- Job: soft end stop for a hand-pushed sliding table, struck from the side by a flat steel finger.
- Datum: the mounting surface and the axis of the steel stud that carries the buffer.
- Stud: 8.5 mm diameter, 9 mm high, with a foot flange of 13 mm diameter and 1.5 mm thickness. A screw head 8.5 mm across stands on it, up to 14 mm.
- The finger's lower end passes 6 mm above the surface, and the finger reaches well above the buffer.
- Blow: 3.3 kg at 0.5 m/s, with no more than 500 N passed to the stud.
- Room: rail or carriage runs 9 mm or more from the axis; a carriage flange passes 20 mm above the surface.
- It must come off by hand to reach the screw.
- Indoors, 10 to 35 °C. 800 a year.

The blow carries 0.5 × 3.3 × 0.5² = 0.41 J. If the buffer gives 2 mm at a constant rate, the force is 2 × 0.41 / 0.002 = 410 N. But its round wall is squeezed to about half and stiffens on the way, so the peak is higher: about 500 N, which leaves nothing to spare under the limit. That calls for a soft, tough rubber: cast polyurethane of 80 Shore A, turned from rod, since 800 a year do not pay for a mould. Before the series is turned, a first cap on its stud must be struck from the side by a flat bar of 3.3 kg at 0.5 m/s, its lower end 6 mm above the surface, and the force measured: it must not pass 500 N. A slow press would not show this, since polyurethane is stiffer in a blow.

It is a closed cap, 16 mm in diameter and 16 mm high. That leaves at least 1 mm beside the rail or carriage, 4 mm under the flange, and 10 mm of height for the finger to strike. The wall round the stud is 3.9 mm thick.

The 8.2 mm bore grips the 8.5 mm stud, so the cap needs no glue and pulls off. A recess of 13.2 x 1.7 mm clears the flange. The bore ends at 14.2 mm, just above the screw head, under a 1.8 mm top.

CAD program (build123d, mm):

```python
"""Buffer."""

from build123d import *

UP = (Align.CENTER, Align.CENTER, Align.MIN)
BUFFER_D, BUFFER_H, BUFFER_EDGE = 16, 16, 0.8
BUFFER_BORE, BUFFER_BORED, BUFFER_RECESS_D, BUFFER_RECESS = 8.2, 14.2, 13.2, 1.7
LEAD_IN = 0.5


def circles(builder, diameter):
    """The round edges of that diameter."""
    return builder.edges().filter_by(GeomType.CIRCLE).filter_by(lambda e: abs(2 * e.radius - diameter) < 1e-3)


with BuildPart() as buffer:
    Cylinder(BUFFER_D / 2, BUFFER_H, align=UP)
    fillet(buffer.edges().group_by(Axis.Z)[-1], BUFFER_EDGE)
    Hole(BUFFER_RECESS_D / 2, BUFFER_RECESS)
    Hole(BUFFER_BORE / 2, BUFFER_BORED)
    chamfer(circles(buffer, BUFFER_BORE).group_by(Axis.Z)[0], LEAD_IN)

result = buffer.part
```
